Two of the screws that hold down the top shell of a pool robot lie in a shallow recess. This part hides them and completes the shell's surface; a repairer takes it off.

Datum: the middle of the recess it fills; x across, y along.
- Recess 60.8 mm wide and 1.8 mm deep, running out at the shell's ends at y ±81.8.
- The surface is crowned, with radii of 900 mm across and 770 mm along. It also leans: at x +30 it lies 6 mm lower than at x −30.
- Screw wells at x 0, y ±70.
- Four slots, 3.6 × 11.4 mm, at y ±35. Their outer edges are at x ±30.4 at the top and taper to ±30.26 at the catch edge, 12.5 mm below the surface.
- A dip for a screwdriver, 1 mm below the recess floor, at x 24 to 30, y 48 to 56.
- No visible fixings; removal without breakage.
- Full sun and pool water.
- 20,000 a year.

Flush and without visible fixings means a thin panel that snaps in. It is 60 mm wide, which leaves 0.4 mm at each side, 163.6 mm long and 1.8 mm thick, and follows the crown.

Four tongues, 10 mm wide, go down the slots. Each is 1.7 mm thick at the root and thins to the tip. The barb has to give way by about 0.6 mm over a free length of 10.7 mm: 1.5 × 1.7 × 0.6 / 10.7² = 1.3% strain, which ASA takes for a few removals.

The two barbs at x −30 have nearly flat catches and hook. The two at x +30 slope at about 35°, so they slide out when that edge is prised up. A notch 1.5 × 8 mm over the dip lets the blade in.

The barbs stand out past the panel's edges, so the mould's cavity can form them and no slide is needed. ASA keeps its colour in sun without paint.

The model, in build123d:

```python
"""Service cover. The strip across the top. It snaps into four slots and hides two screws.

The origin is on the ground under the robot's middle, and z is up. The brief's datum lies at x 90, y 0, where the surface is at z 251.5.
Inner and outer are as seen from the robot's middle: the inner tongues are those at the brief's x -30."""

import math
from functools import cache
from build123d import *

SEAM = 0.4  # gap between covers
DRAFT = 0.6  # degrees
HULL_END = 200
CROWN, CROWN_R = (256, 230), 900
HALF_WIDTH, CREASE, SHOULDER = (181, 158), (210, 183), (32, 42)
BILGE, KEEL, BILGE_W = (112, 160), (78, 118), 45
FLANK_LEAN = 2
SPLIT_Y = 82  # middle of the gap at the shell's ends
PANE = 1.8
STRIP_X = (60, 120)
PRY, PRY_Y = (1.5, 8), 52  # notch for a screwdriver: depth and width, and its y
STRIP_HOOKS, STRIP_HOOK_W, STRIP_CATCH = [(x, y, s) for x, s in zip(STRIP_X, (-1, 1)) for y in (-35, 35)], 10, 12.5
TOP = Plane.XY
FRONT = Plane.XZ


def tan(degrees):
    return math.tan(math.radians(degrees))


def outline(points, radius=0.0):
    """A flat face through the points, its corners rounded."""
    face = Face(Wire.make_polygon(points))
    return face.fillet_2d(radius, face.vertices()) if radius else face


def oblong(w, h, r):
    """A rectangle about the origin with round corners; a slot where r is half its height."""
    with BuildSketch() as shape:
        if r >= h / 2:
            SlotOverall(w, h)
        elif r:
            RectangleRounded(w, h, r)
        else:
            Rectangle(w, h)
    return shape.face()


def prism(face, a, b, on=TOP, draft=0.0):
    """The face, or the polygon through these points, drawn from level a to level b, narrowing by the draft."""
    face = face if isinstance(face, Face) else outline(face)
    face = face if face.normal_at().Z > 0 else -face
    way = Vector(0, 0, abs(b - a))
    solid = Solid.extrude_taper(face, way, draft) if draft else Solid.extrude(face, way)
    return on.location * Pos(0, 0, a) * (solid if b > a else solid.mirror(TOP))


def bar(w, h, a, b, at=(0, 0), on=TOP, draft=0.0, r=0.0):
    """A block or pocket, w by h at level a, which narrows by the draft toward level b."""
    if draft and r:
        less = abs(b - a) * tan(draft)
        ends = [Pos(*at, a) * oblong(w, h, r), Pos(*at, b) * oblong(w - 2 * less, h - 2 * less, r - less)]
        return Solid.make_loft([on.location * end.outer_wire() for end in ends], ruled=True)
    return prism(Pos(*at) * oblong(w, h, r), a, b, on, draft)


def span(x, y, z):
    """The box between these limits."""
    return Solid.make_box(*(abs(b - a) for a, b in (x, y, z)), Plane((min(x), min(y), min(z))))


def along(sizes, y):
    return sizes[0] + (sizes[1] - sizes[0]) * (y / HULL_END) ** 2


def top_z(x, y):
    return along(CROWN, y) - x * x / (2 * CROWN_R)


def frame(y, inset, crown, half, crease, shoulder, bilge, keel, bilge_w):
    """A section across the hull: crowned top, shoulders, leaning flanks, round bilges and a flat keel."""
    crown, half, keel, lean = crown - inset, half - inset, keel + inset, tan(FLANK_LEAN)
    x = half - shoulder + 0.6 * inset
    z, slope = crown - x * x / (2 * CROWN_R), x / CROWN_R
    knee = (z - crease - slope * (half - x)) / (1 - slope * lean)
    flank = lambda height: (half + lean * (crease - height), height)
    heel = (half - bilge_w + 0.6 * inset, keel)
    side = [[(x, z), flank(crease + knee), flank(crease)], [flank(crease), flank(bilge)], [flank(bilge), flank(keel), heel]]
    other = [[(-u, v) for u, v in reversed(curve)] for curve in reversed(side)]
    curves = [[(-x, z), (0, 2 * crown - z), (x, z)], *side, [heel, other[0][0]], *other]
    return Wire([Edge.make_bezier(*((u, y, v) for u, v in curve)) for curve in curves])


@cache
def hull(inset=0.0):
    """The whole body above the rollers, so far inside its skin."""
    end = HULL_END + 12 + inset
    sizes = lambda y: [along(s, y) for s in (CROWN, HALF_WIDTH, CREASE, SHOULDER, BILGE, KEEL)]
    return Solid.make_loft([frame(y, inset, *sizes(y), BILGE_W) for y in (-end, 0, end)])


def strip_zone(grow=0.0, end=SPLIT_Y + 5):
    return span((STRIP_X[0] - grow, STRIP_X[1] + grow), (-end, end), (225, 270))


def strip_hook(x, y, s):
    """A tongue under the service cover's edge; its barb stands out past that edge. The inner ones hook, the outer ones are ramped and can be prised out."""
    top, catch = top_z(x, y) - 1, top_z(x, y) - STRIP_CATCH
    tip, root = (0.55, 0) if s > 0 else (0.4, 0.2)
    section = [(-1.7, top), (-1.3, catch - 3.7), (-0.3, catch - 3.7), (0.9, catch - 1), (0.9, catch - tip), (0.12, catch - root), (0, top)]
    return prism([(x + s * u, z) for u, z in section], -y - 8, -y + 8, FRONT) & bar(10, STRIP_HOOK_W, top, catch - 4, (x, y), draft=DRAFT)


with BuildPart() as cover:
    add(strip_zone(0, SPLIT_Y - SEAM / 2))
    add(hull(), mode=Mode.INTERSECT)
    add(hull(PANE), mode=Mode.SUBTRACT)
    add([strip_hook(*hook) for hook in STRIP_HOOKS])
    add(bar(2 * PRY[0], PRY[1], 225, 270, (STRIP_X[1], PRY_Y)), mode=Mode.SUBTRACT)

result = cover.part
```
